At each end of a rover's overhead bar, a pair of cables must hang clear of the bar and not slip off as the leg below steers. We need ten supports a year.

The bar is 40 mm high. A slot for M6 slot nuts, each 22 mm long, runs along its underside and is open at the end. The cables are 11 mm each, lie side by side 23 mm wide, and pass over the support twice, so the bundle is about 28 mm high. It should hang just beyond the bar's end, and it must be possible to lay it in without threading its plugs through.

Take 100 N as the worst tug, straight down. Rain and sun all year.

The cables need a floor beyond the bar and a stop on the outside, open at the top. One strip with a single bend does both: S355 steel, 20 x 4 mm, laser-cut, bent, tumbled and zinc plated.

The foot is 135 mm long. It lies under the bar and reaches 40 mm past its end, which leaves 36 mm between bar and finger for the 23 mm bundle. The finger stands 86 mm high, far above two layers of cable.

The two 6.6 mm holes are 52 and 115 mm from the heel. The nearer one lies 12 mm inside the bar's end, so the whole slot nut stays in the slot.

A 100 N tug, about 30 mm from that screw, gives 3 N m. Over the 36 mm³ left beside the hole that is about 84 MPa, a quarter of yield. The finger also has two 5.5 mm holes.

CAD program (FreeCAD, mm):

```python
"""Cable hook. The heel is the origin; the foot runs along -x and the finger up z."""

import math
import FreeCAD as App
import Part
from FreeCAD import Vector

CLEAR = {3: 3.4, 4: 4.5, 5: 5.5, 6: 6.6, 8: 9, 10: 11}
HOOK_FOOT = 135
HOOK_H = 86
HOOK_W = 20
HOOK_T = 4
HOOK_SCREWS = (52, 115)
X = Vector(1, 0, 0)
Z = Vector(0, 0, 1)

HOOK_EYES = (24, HOOK_H - 10)


def point(x, z):
    """A point of the side profile."""
    return Vector(x, -HOOK_W / 2, z)


# Both bend radii share one centre
bend = 2 * HOOK_T
outer = bend * math.sqrt(0.5)
inner = HOOK_T * math.sqrt(0.5)

side = Part.Wire([
    Part.LineSegment(point(0, bend), point(0, HOOK_H)).toShape(),
    Part.LineSegment(point(0, HOOK_H), point(-HOOK_T, HOOK_H)).toShape(),
    Part.LineSegment(point(-HOOK_T, HOOK_H), point(-HOOK_T, bend)).toShape(),
    Part.Arc(point(-HOOK_T, bend), point(-bend + inner, bend - inner), point(-bend, HOOK_T)).toShape(),
    Part.LineSegment(point(-bend, HOOK_T), point(-HOOK_FOOT, HOOK_T)).toShape(),
    Part.LineSegment(point(-HOOK_FOOT, HOOK_T), point(-HOOK_FOOT, 0)).toShape(),
    Part.LineSegment(point(-HOOK_FOOT, 0), point(-bend, 0)).toShape(),
    Part.Arc(point(-bend, 0), point(-bend + outer, bend - outer), point(0, bend)).toShape(),
])
hook = Part.Face(side).extrude(Vector(0, HOOK_W, 0))

holes = [Part.makeCylinder(CLEAR[6] / 2, HOOK_T, Vector(-x, 0, 0), Z) for x in HOOK_SCREWS]
holes += [Part.makeCylinder(CLEAR[5] / 2, HOOK_T, Vector(0, 0, z), -X) for z in HOOK_EYES]
hook = hook.cut(holes)

result = hook
Part.show(result)
```
